The upper run of a steel track rests on a pair of rollers, one at each end of a fixed axle in a post. Design the roller.

From the track's middle, along the axle:
- The post's side is at 25 mm. A boss nose, 24 mm across, meets the first bearing at 31 mm.
- Guide horns reach out to 35 mm; the track's edge is at 74 mm.
- Two sealed bearings, 17 x 40 x 12 mm, sit side by side. An M12 nut and washer clamp their inner rings at 55 mm, and the axle ends at 74 mm.
- A closed cap with a 40.03 mm skirt, 7 mm long, presses into the outer end. It has 3 mm of depth beyond the hub's face.

The track runs 56 mm above the axis, with its horns hanging 24 mm below that, and loads each roller with only 75 N. It must keep out mud and water. 400 a year.

The load is tiny, so bearing spread doesn't matter and the bearings can sit together. That leaves the outer 17 mm of the hub free to cover the nut under the cap.

The hub runs from 28 to 72 mm. At its inner end a 3 mm lip, bored 33 mm, stops the first bearing and stays 3 mm off the post. Both bearings go in from outside, and a circlip in a 42.5 mm groove holds them. The same 39.98 mm bore runs on and takes the cap's skirt. With the hub's face at 72 mm, the axle's end stays 1 mm inside the cap. The hub is 52 mm across at its outer end and widens inwards with the draft, so 5.3 mm of wall remains at the groove.

The rim is 112 mm across and runs from 36 to 66 mm, clear of the horns. Three ribs are enough. It is ductile iron against the steel links, sand cast round a core with 2 degrees of draft, and turned on tread, faces and seat.

The model, in FreeCAD:

```python
"""Top roller."""

import math
import FreeCAD as App
import Part
from FreeCAD import Vector

roller_d = 112
rim_from = 36
roller_rim_to = 66
rim_t = 5
web_at, web_t = 46, 5
hub_d = 52
roller_hub_to = 72
rib_t = 5
roller_ribs = 3
cast_draft, cast_fillet, rib_fillet = 2, 3, 2
bearing_width = 12
seat_d = 39.98
lip_d = 33
roller_lip = 3
clip_groove_d = 42.5
clip_groove = 1.85
roller_seat = 31
lead_in = 0.5
wheel_parting = web_at + web_t / 2
roller_stack = roller_seat + 2 * bearing_width
slope = math.tan(math.radians(cast_draft))


def half_section(points):
    """A half section about Z from (radius, z) corners; a third number rounds that corner."""
    corners = [Vector(p[0], 0, p[1]) for p in points]
    joints = []
    for i, (p, corner) in enumerate(zip(points, corners)):
        if len(p) == 3:
            radius = p[2]
            back = (corners[i - 1] - corner).normalize()
            ahead = (corners[(i + 1) % len(corners)] - corner).normalize()
            half_angle = back.getAngle(ahead) / 2
            setback = radius / math.tan(half_angle)
            middle = (back + ahead).normalize() * (radius / math.sin(half_angle) - radius)
            joints.append((corner + back * setback, corner + middle, corner + ahead * setback))
        else:
            joints.append((corner,))
    edges = []
    for i, joint in enumerate(joints):
        edges.append(Part.LineSegment(joints[i - 1][-1], joint[0]).toShape())
        if len(joint) == 3:
            edges.append(Part.Arc(*joint).toShape())
    return Part.Face(Part.Wire(edges))


def roller_seat_profile():
    """The bore of a top roller: a lip, the seat of both bearings, the circlip's groove and a lead-in."""
    r, groove, start, stack, end = seat_d / 2, clip_groove_d / 2, roller_seat, roller_stack, roller_hub_to
    return [(0, start - roller_lip), (lip_d / 2, start - roller_lip), (lip_d / 2, start), (r, start), (r, stack), (groove, stack), (groove, stack + clip_groove), (r, stack + clip_groove), (r, end - lead_in), (r + lead_in, end), (0, end)]


def wheel_casting(d, hub, hub_from, hub_to, rim_end, rib_count, rib_at_hub, rib_at_rim, stock=0):
    """Rim, web, hub and ribs, drafted from the web; stock is added on the faces that are turned."""
    r, a, b = d / 2 + stock, web_at, web_at + web_t
    z0, z1, h0, h1 = rim_from - stock, rim_end + stock, hub_from - stock, hub_to + stock
    inside = lambda z: d / 2 - rim_t - (rim_end - z if z > a else z - rim_from) * slope
    outside = lambda z: hub / 2 + (hub_to - z if z > a else z - hub_from) * slope
    tread = [(r, z0), (r + (z1 - wheel_parting) * slope, wheel_parting), (r, z1)] if stock else [(r - 1, z0), (r, z0 + 1), (r, z1 - 1), (r - 1, z1)]
    section = half_section([(0, h0), (outside(h0), h0), (outside(a), a, cast_fillet), (inside(a), a, cast_fillet), (inside(z0), z0), *tread, (inside(z1), z1), (inside(b), b, cast_fillet), (outside(b), b, cast_fillet), (outside(h1), h1), (0, h1)])
    part = section.revolve(Vector(0, 0, 0), Vector(0, 0, 1), 360)

    side = [(hub / 2 - 4, b - 1), (d / 2 - rim_t + 1, b - 1), (d / 2 - rim_t + 1, rib_at_rim), (hub / 2 - 4, rib_at_hub)]
    side = Part.makePolygon([Vector(x, -rib_t, z) for x, z in side + side[:1]])
    rib = Part.Face(side).extrude(Vector(0, 2 * rib_t, 0))
    foot = rib_t / 2 + (rib_at_hub - b + 1) * slope
    end = [(-foot, b - 1), (foot, b - 1), (rib_t / 2, rib_at_hub), (-rib_t / 2, rib_at_hub)]
    end = Part.makePolygon([Vector(0, y, z) for y, z in end + end[:1]])
    rib = rib.common(Part.Face(end).extrude(Vector(d, 0, 0)))

    ribs = [rib.rotated(Vector(0, 0, 0), Vector(0, 0, 1), 90 + i * 360 / rib_count) for i in range(rib_count)]
    part = part.fuse(ribs).removeSplitter()
    flanks = [face for face in part.Faces if isinstance(face.Surface, Part.Plane) and 0.01 < abs(face.normalAt(0, 0).z) < 0.1]
    return part.makeFillet(rib_fillet, [edge for face in flanks for edge in face.Edges if not isinstance(edge.Curve, Part.Line) or edge.CenterOfMass.z < b + 1])


TOP_ROLLER = (roller_d, hub_d, roller_seat - roller_lip, roller_hub_to, roller_rim_to, roller_ribs, 65, 63)

bore = half_section(roller_seat_profile()).revolve(Vector(0, 0, 0), Vector(0, 0, 1), 360)

result = wheel_casting(*TOP_ROLLER).cut(bore)
Part.show(result)
```
